A chiller's open bath is filled through a hole in its flat deck, 148 mm square with corners of R45 in front and R12 behind, and this part is the layer of the lift-off lid that rests on the deck and closes the hole. Below it hangs a plug, 140 square, which can shift 1.6 mm to the sides and front and 4 to the rear; above it lies a moulded cover, 150 square, and two 2.9 mm screws at x ±35.4 from the hole's middle pass through all three. The lid has no latch and stays shut by its weight, hands touch its edge, water-glycol at −20 to 20 °C wets it, and the deck is free to 97 mm behind the middle; 1,500 a year.

Resting on the deck, the plate has to cover the hole wherever the plug lets the lid slide. At 162 mm square it overlaps by 7 mm all round. Pushed 4 mm to the rear, it still covers 3 mm in front. Its corners, R51 in front and R19 behind, follow the hole's.

It is 1.2 mm stainless steel 304, which stands wet glycol without a coating. Its weight also helps to keep the lid shut: 25,000 mm² × 1.2 × 7.9 × 10⁻⁶ = 0.24 kg.

The plate is laser-cut from brushed sheet under film and stays flat, as the deck supports it round the whole edge. That edge shows 6 mm beyond the moulded cover and is polished smooth for the hand. Two 3.4 mm holes, 70.8 apart, pass the lid's screws.

The model, in FreeCAD:

```python
"""Lid plate."""

import FreeCAD as App
import Part
from FreeCAD import Vector

T = 1.2  # the plate's thickness
CLEAR = {3: 3.4, 4: 4.8, 5: 5.5}
LID_PLATE = (162, 51, 19)
HANDLE_L = 78
HANDLE_LEG = 6
GRIP_LEAN = 1.2
SIDES = (1, -1)
HANDLE_HOLES = [(s * (HANDLE_L - HANDLE_LEG - GRIP_LEAN) / 2, 0) for s in SIDES]


def mouth(side, front, rear, thickness):
    """The shape of fill opening and lid: wide radii in front, small ones behind."""
    plate = Part.makeBox(side, side, thickness, Vector(-side / 2, -side / 2, 0))
    for s, radius in ((-1, front), (1, rear)):
        corners = [
            e for e in plate.Edges
            if abs(e.CenterOfMass.z - thickness / 2) < 0.01
            and abs(e.CenterOfMass.y - s * side / 2) < 0.01
        ]
        plate = plate.makeFillet(radius, corners)
    return plate


sheet = mouth(*LID_PLATE, T)
holes = [Part.makeCylinder(CLEAR[3] / 2, T + 2, Vector(x, y, -1)) for x, y in HANDLE_HOLES]

result = sheet.cut(holes)
Part.show(result)
```
